This plate closes a pool cleaner's drive side and carries the outer bearings. Datum: floor and robot's middle; x outward, y along travel, z up.

- Body: meets at x = 156.5; 4.8 mm screws from inside at y ±80, z 44 and 100.
- Dome: seam x = 151.5 at z = 83.5, leaning inward by 0.6° above that; arch radius 189 about z = 52.
- Bushes: 17 mm, 2.6 mm key on top, flange at x = 190.5; (y, z) = (±151, 40), (0, 117.5).
- Tensioner pins: 8 mm, x 185.5 to 200, at (±28, 94); 4 mm key from outside.
- Track: x 158.6 to 184, top z = 139.5, radius 37.2 round each axle, teeth 1.9 mm; mustn't jump at 120 N.
- Handle pin and finger-worked lock: sweep y −69 to 51, z 168 to 185. Their bracket reaches x = 166 behind the face, over y ±76, z 151 to 192.
- Cable grommet: 12 mm hole, (112, 144).
- Trims: 3.5 mm pegs, 26.5 mm from each axle, at 52°, 117°, 182° (rear), mirrored in front.

Sun, chlorine. 6,000 yearly; the opposite plate shares the mould.

One mould has to serve both sides, so the plate is the same front to rear and simply turns round for the other side. The holes for trims and cable are drilled afterwards, the cable's on this side only. ASA stands the sun, and the wall is 3.5 mm.

The lower half is a crowned cover over the track. Its hump passes about 0.9 mm above the track's outer edge on the pulley. That is less than the 1.9 mm teeth, but the hump alone stays so close only over the outer 5.6 mm of the track's 25.4 mm; further in the wall curves up and away, and a jammed track could lift there and jump. So a shelf 3 mm thick, which draft thins to 2.5 mm at its inner end, y ±10, carries the hump's underside in to x = 159, at most 1.3 mm above the track's top, which leaves 0.6 mm of tooth engaged there. A test at 120 N must still show that it holds. At assembly the track is laid under the shelf first, and the pulley is then slid into its teeth; on the opposite side the plate goes on last, and the track has to lie in the pulley's teeth to pass under the shelf. The shelf needs its 3 mm for stiffness, and may leave a faint sink mark outside.

Ribs tie the axles' bush seats and the pins' seats together behind the face. Each bush seat has a keyway, so a bush can't turn if its press fit relaxes. The pins' seats end in 5 mm holes, enough for the key. Four 9.4 mm posts reach in to the body, and their screws never break the outer face.

The handle's window is 140 by 23 mm, centred on the robot so that it suits both sides. Its upper edge is bevelled for the finger on the lock.

CAD program (build123d, mm):

```python
"""Drive side plate."""

import functools
import math
from build123d import *

WALL = 3.5  # dome and side plates
DRAFT = 0.6  # degrees
FOAM_D = 80
AXLE_Y, AXLE_Z = 151, FOAM_D / 2
GUIDE_Y, GUIDE_Z = 28, 94
GUIDE_NOSE_D = 8
GUIDE_KEY = 4
GUIDE_X = (156.3, 185.5)
GUIDE_PIN_END = 200
PULLEY_Z = 117.5
BUSH_X = 190.5
BUSH_D = 17
BUSH_KEY = 2.6
ARCH_Z = 52
SEAM_X, SKIRT_Z = 151.5, 83.5  # the dome's lower corner
GRILLE_Z = 263
FACE_X, FACE_Z, FACE_LEAN = 180, 100, 0.11  # its leaning upper face: x at that height, and the slope
SHOULDER_ROWS = [(0, 189.1, 189.4), (0.3, 188.7, 186), (0.58, 188, 181), (0.8, 186.8, 174.5), (0.94, 184.2, 167), (1, 179, 159)]  # share of the way to the face, half length, height
COVER_Y, COVER_LOW, COVER_TOP, COVER_EDGE = 184.5, 13.5, 122, 10
WAIST_Y, WAIST_Z, WAIST_RAMP, WAIST_BLEND = 100, 18.5, 14, 20  # its lower edge steps up between the axles
COVER_BLEND = 9  # from its top into the leaning face
COVER_X, COVER_Z, COVER_CROWN, COVER_LEAN = 210.5, 76, 80, (6, 8)  # crest of its crowned face, its radius, and degrees below and above it
COVER_CORNERS = (48, 29)  # upper, lower
HUMP_Z, HUMP_R, HUMP_BLEND = 144, 42, 30
SHELF_X, SHELF_Y, SHELF_T = (159, 184), 10, 3  # under the hump, over the track's width: its ends, half length and thickness
LIP_X, LIP_Z, LIP_CORNER = 192.5, 79.5, 3  # the cover is cut back to here round the track
CAP_R, CAP_H = 21.5, 5  # the low cone over each axle
WINDOW_L, WINDOW_H, WINDOW_UP, WINDOW_BEVEL = 140, 23, 3, 2.6  # for the handle bracket; its upper edge is bevelled for the finger on the lock button
GRIP_R, GRIP_Z, GRIP_W, GRIP_Y, GRIP_DEPTH = 130, 211, 11, 44, 4  # the arched recess above the window
SCORE_Y = 51  # two score lines over the shoulder
TRIM_R = 26.5
TRIM_TURN = 27
TRIM_PEGS, PEG_D, PEG_L = (-65, 0, 65), 3.5, 5
PLATE_SCREWS = [(y, z) for y in (-80, 80) for z in (44, 100)]
CABLE_Y, CABLE_Z, GROMMET_HOLE = 112, 144, 12  # the cable's way in, on the drive side
PIVOT_Z = 173
BODY_Y = 103
BOSS_X = 156.5  # where the side plates' posts meet the body


def slope(degrees):
    return math.tan(math.radians(degrees))


def polar(r, degrees):
    return r * math.cos(math.radians(degrees)), r * math.sin(math.radians(degrees))


def across(x, y=0, z=0):
    """The plane square to the rollers at x, with y across and z up."""
    return Plane((x, y, z), x_dir=(0, 1, 0), z_dir=(1, 0, 0))


def cone(d, start, end, draft=DRAFT):
    """A boss or core pin, d across at start, that narrows toward end (widens, if draft is negative)."""
    way = Vector(end) - Vector(start)
    plane = Plane(start, z_dir=way)
    return Solid.make_cone(d / 2, d / 2 - way.length * slope(draft), way.length, plane) if draft else Solid.make_cylinder(d / 2, way.length, plane)


def side_boss(d, x0, x1, at, draft=DRAFT):
    return cone(d, (x0, *at), (x1, *at), draft)


def slab(x, y, z):
    return Solid.make_box(x[1] - x[0], y[1] - y[0], z[1] - z[0], Plane((x[0], y[0], z[0])))


def pad(plane, width, height, radius, length, draft=DRAFT):
    """A rounded rectangle, centred on the plane, that narrows away from it (widens, if draft is negative)."""
    with BuildPart() as part:
        for way, inset in ((0, 0), (length, abs(length) * slope(draft))):
            with BuildSketch(plane.offset(way)):
                if radius:
                    RectangleRounded(width - 2 * inset, height - 2 * inset, max(radius - inset, 0.3))
                else:
                    Rectangle(width - 2 * inset, height - 2 * inset)
        loft(ruled=True)
    return part.part


def turned(profile):
    """A solid of revolution about Z from (radius, z) corners."""
    with BuildPart() as part:
        with BuildSketch(Plane.XZ):
            Polygon(*profile, align=None)
        revolve(axis=Axis.Z)
    return part.part


def pilot(d, mouth, floor, relief=0, share=0.82):
    """The cored hole, share x d across, with its lead-in, for a thread-forming screw of diameter d; over the length relief it clears the screw."""
    depth, r = (Vector(floor) - Vector(mouth)).length, share * d / 2
    lead = [(0.58 * d, -0.1), (0.58 * d - relief * slope(DRAFT), relief)] if relief else [(0.53 * d, -0.1)]
    return Plane(mouth, z_dir=Vector(floor) - Vector(mouth)) * turned([(0, -0.1), *lead, (r, relief + 0.5), (r - (depth - relief) * slope(DRAFT), depth), (0, depth)])


def seam_x(z):
    return SEAM_X - (z - SKIRT_Z) * slope(DRAFT)


def face_x(z):
    return FACE_X - (z - FACE_Z) * FACE_LEAN


def face_plane(y, z, depth=0):
    """The plane of the side plate's leaning face, or that much behind it."""
    return Plane((face_x(z), y, z), x_dir=(0, 1, 0), z_dir=(1, 0, FACE_LEAN)).offset(-depth)


@functools.cache
def arch_skin(inset=0.0):
    """The arched wall: half ellipses from the seam out to the leaning face."""
    sections, start = [], SEAM_X - 2.5 - inset / 3
    for share, half, height in SHOULDER_ROWS:
        lean = share * FACE_LEAN
        plane = Plane((start + share * (face_x(ARCH_Z) - inset - start), 0, ARCH_Z), x_dir=(0, 1, 0), z_dir=(1, 0, lean))
        less = inset * (1 - 0.8 * share ** 4)
        points = [plane.from_local_coords(((half - less) * c, (height - less) * math.hypot(1, lean) * s)) for c, s in (polar(1, 180 * k / 16) for k in range(17))]
        sections.append(Wire([Edge.make_spline(points, parameters=list(range(17))), Edge.make_line(points[-1], points[0])]))
    return Solid.make_loft(sections)


def cover_x(z):
    return COVER_X - abs(z - COVER_Z) * slope(COVER_LEAN[z > COVER_Z])


def cover_plane(y, z, depth=0):
    """The plane of the track cover's lower face, or that much behind it."""
    return Plane((cover_x(z), y, z), x_dir=(0, 1, 0), z_dir=(1, 0, -slope(COVER_LEAN[0]))).offset(-depth)


def cover_outline(x, inset):
    top = COVER_TOP - inset
    with BuildSketch(across(x)) as outline:
        with Locations((0, (COVER_TOP + COVER_LOW) / 2)):
            Rectangle(2 * (COVER_Y - inset), top - COVER_LOW - inset)
        fillet(outline.vertices().group_by(Axis.Y)[-1], COVER_CORNERS[0] - inset)
        fillet(outline.vertices().group_by(Axis.Y)[0], COVER_CORNERS[1] - inset)
        with Locations((0, HUMP_Z - HUMP_R)):
            Circle(HUMP_R - inset)
        fillet(outline.vertices().filter_by(lambda v: abs(v.Y - top) < 0.01 and abs(v.X) < HUMP_R), HUMP_BLEND + inset)
        half = [(WAIST_Y + inset / 6 + 2 * WAIST_RAMP, 2 * COVER_LOW - WAIST_Z + inset), (WAIST_Y + inset / 6, WAIST_Z + inset)]
        Polygon(*half, *[(-y, z) for y, z in reversed(half)], align=None, mode=Mode.SUBTRACT)
        for z, radius in ((WAIST_Z, WAIST_BLEND + inset), (COVER_LOW, WAIST_BLEND - inset)):
            fillet(outline.vertices().filter_by(lambda v: abs(v.Y - z - inset) < 0.01 and abs(v.X) < WAIST_Y + WAIST_RAMP + 2), radius)
    return outline.sketch


@functools.cache
def cover_skin(inset=0.0):
    """The track cover, with its crowned face, its hump over the pulley and a low cone over each axle."""
    root, draft = 164 - inset, 1.5
    with BuildPart() as cover:
        extrude(cover_outline(root, inset - (FACE_X - root) * slope(draft)), COVER_X + 1 - root, taper=draft)
        with BuildSketch(Plane.XZ) as crown:
            Polygon((root - 1, 0), *[(cover_x(z) - inset, z) for z in (0, COVER_Z, HUMP_Z + 10)], (root - 1, HUMP_Z + 10), align=None)
            fillet(crown.vertices().sort_by(Axis.X)[-1], COVER_CROWN - inset)
        extrude(amount=COVER_Y + 5, both=True, mode=Mode.INTERSECT)
        fillet(cover.edges().filter_by(lambda e: e.center().X > LIP_X and e.length < 2 * AXLE_Y), COVER_EDGE - inset)
        for way in (-1, 1):
            r = CAP_R - inset
            add(cover_plane(way * AXLE_Y, AXLE_Z, inset) * turned([(0, -6), (r + 1, -6), (r, -1.5), (r - 1.5, 0.5), (0, CAP_H)]))
    return cover.part


def cover_blend(inset):
    """The cove between the cover's top and the leaning face; it runs out at the arch's shoulders."""
    top, out, steps, sunk = Wire(cover_outline(FACE_X, inset).edges().filter_by(lambda e: e.center().Z > COVER_Z + 10)), Vector(1, 0, 0), 36, 0.2
    sections = []
    for k in range(steps + 1):
        way = 0.115 + 0.77 * k / steps
        at, up = top @ way, out.cross(top % way)
        up *= math.copysign(1, up.Z)
        r = (COVER_BLEND + inset) * (1 - 0.8 * max(0, 1 - min(k, steps - k) / 4) ** 2)
        corner = Vector(face_x(at.Z) - inset, at.Y, at.Z) - (out + up) * sunk
        on_face, on_cover = corner + (up - out * FACE_LEAN * up.Z) * r, corner + (out - up * slope(1.5)) * r
        back = [on_cover, on_cover - up, corner - out - up, on_face - out, on_face]
        sections.append(Wire([Edge.make_three_point_arc(on_face, corner + (on_face + on_cover - corner * 2) * 0.28, on_cover), *(Edge.make_line(a, b) for a, b in zip(back, back[1:]))]))
    return Solid.make_loft(sections)


@functools.cache
def plate_skin(inset=0.0):
    with BuildPart() as skin:
        add([arch_skin(inset), cover_skin(inset)])
        add(cover_blend(inset))
    return skin.part


def track_opening(grow=0):
    """What is cut away below the skirt and behind the seam."""
    gap, top = 0.2 + grow, GRILLE_Z
    with BuildPart() as opening:
        with BuildSketch(Plane.XZ) as outline:
            Polygon((100, -50), (LIP_X + grow, -50), (LIP_X + grow, LIP_Z + grow), (SEAM_X + gap, SKIRT_Z + grow), (seam_x(top) + gap, top), (100, top), align=None)
            fillet(outline.vertices().group_by(Axis.X)[-1].sort_by(Axis.Y)[-1], LIP_CORNER + grow)
        extrude(amount=220, both=True)
    return opening.part


def track_shelf():
    """It carries the hump's underside in over the pulley, so that a jammed track can't lift off the teeth; it thins inward, for draft."""
    with BuildPart() as shelf:
        for x in SHELF_X:
            less = (SHELF_X[1] - x) * slope(DRAFT)
            with BuildSketch(across(x, 0, HUMP_Z - HUMP_R)):
                Circle(HUMP_R - WALL + SHELF_T - less)
                Circle(HUMP_R - WALL + less, mode=Mode.SUBTRACT)
                Rectangle(2 * (SHELF_Y - less), 2 * HUMP_R, align=(Align.CENTER, Align.MIN), mode=Mode.INTERSECT)
        loft(ruled=True)
    return shelf.part


def grip_recess(grow):
    """The arched recess above the window, as a solid that reaches out through the wall."""
    with BuildPart() as recess:
        for x, more in ((face_x(GRIP_Z) - GRIP_DEPTH - grow, grow), (face_x(GRIP_Z) + 10, grow + 0.6 * (1 if grow == 0 else 0.8))):
            with BuildSketch(across(x, 0, GRIP_Z - GRIP_R)):
                Circle(GRIP_R + GRIP_W / 2 + more)
                Circle(GRIP_R - GRIP_W / 2 - more, mode=Mode.SUBTRACT)
                Rectangle(2 * (GRIP_Y + more), 2 * GRIP_R, align=(Align.CENTER, Align.MIN), mode=Mode.INTERSECT)
        loft(ruled=True)
    return recess.part


def trim_place(way):
    """Where the trim lies on the side plate, round the front (-1) or rear (1) axle."""
    return cover_plane(way * AXLE_Y, AXLE_Z).location * Rot(0, 0, 90 + way * TRIM_TURN)


BUSHES = [(-AXLE_Y, AXLE_Z), (AXLE_Y, AXLE_Z), (0, PULLEY_Z)]
GUIDES = [(-GUIDE_Y, GUIDE_Z), (GUIDE_Y, GUIDE_Z)]
TRIM_HOLES = [trim_place(way) * Pos(*polar(TRIM_R, a)) for way in (-1, 1) for a in TRIM_PEGS]


def window():
    with BuildPart() as opening:
        for depth, up in ((WINDOW_BEVEL, 0), (-1, WINDOW_BEVEL + 1)):
            with BuildSketch(face_plane(0, PIVOT_Z + WINDOW_UP + up, depth)):
                RectangleRounded(WINDOW_L - 2 + up / 5, WINDOW_H - 0.4, 5)
        loft(ruled=True)
        add(pad(across(160, 0, PIVOT_Z + WINDOW_UP), WINDOW_L, WINDOW_H, 5, 20, -1))
    return opening.part


@functools.cache
def side_plate():
    """The moulding that both side plates are drilled from."""
    root = COVER_X + 1
    with BuildPart() as inside:  # ribs, bush seats, pin seats and screw posts
        add([pad(across(root, 0, z), 2 * y, 2.2, 0, -15) for y, z in ((AXLE_Y - 10, 44), (130, 100))])
        add([pad(across(root, y, 72), 2.2, 56, 0, -14) for y in (-80, 0, 80)])
        add([side_boss(BUSH_D + 5, BUSH_X, root, at, -DRAFT) for at in BUSHES])
        add([side_boss(GUIDE_NOSE_D + 5.5, GUIDE_X[1], root, at, -DRAFT) for at in GUIDES])
        add([side_boss(9.4, BOSS_X, root, at, -DRAFT) for at in PLATE_SCREWS])
        add([across(BUSH_X, *at) * turned([(0, -1), (BUSH_D / 2 + 1.5, -1), (BUSH_D / 2, 0.5), (BUSH_D / 2 - 24.5 * slope(DRAFT), 25), (0, 25)]) for at in BUSHES], mode=Mode.SUBTRACT)
        add([pad(across(BUSH_X - 1, y, z + BUSH_D / 2 + 1), BUSH_KEY + 0.4, 5, 0, 5) for y, z in BUSHES], mode=Mode.SUBTRACT)  # keyways
        add([pilot(4.8, (BOSS_X, *at), (root + 1, *at), 13) for at in PLATE_SCREWS], mode=Mode.SUBTRACT)
        add(cover_skin(WALL / 2) + slab((BOSS_X - 1, FACE_X), (-BODY_Y, BODY_Y), (AXLE_Z - 10, COVER_TOP - 10)), mode=Mode.INTERSECT)  # the posts reach on to the body
    with BuildPart() as plate:
        add(plate_skin())
        add([plate_skin(WALL), track_opening()], mode=Mode.SUBTRACT)
        add(grip_recess(2.8) & arch_skin(WALL / 2))
        add(grip_recess(0), mode=Mode.SUBTRACT)
        for y in (-SCORE_Y, SCORE_Y):
            add(slab((140, FACE_X), (y - 0.6, y + 0.6), (GRIP_Z - 3, GRILLE_Z)) - arch_skin(0.8), mode=Mode.SUBTRACT)
        add(window(), mode=Mode.SUBTRACT)
        add(inside.part)
        add(track_shelf())
        for at in GUIDES:
            add([side_boss(GUIDE_NOSE_D + 0.2, GUIDE_X[1], GUIDE_PIN_END + 0.5, at), side_boss(GUIDE_NOSE_D + 1.6, GUIDE_X[1], GUIDE_X[1] + 1, at, 45),
                 side_boss(GUIDE_KEY + 1, GUIDE_PIN_END, root, at, -DRAFT)], mode=Mode.SUBTRACT)
    return plate.part


def make_side_plate():
    with BuildPart() as plate:
        add(side_plate())
        with Locations(TRIM_HOLES):
            Hole(PEG_D / 2, PEG_L)
    return plate.part


with BuildPart() as plate:
    add(make_side_plate())
    with Locations(face_plane(CABLE_Y, CABLE_Z)):
        Hole(GROMMET_HOLE / 2, 2 * WALL)

result = plate.part
```
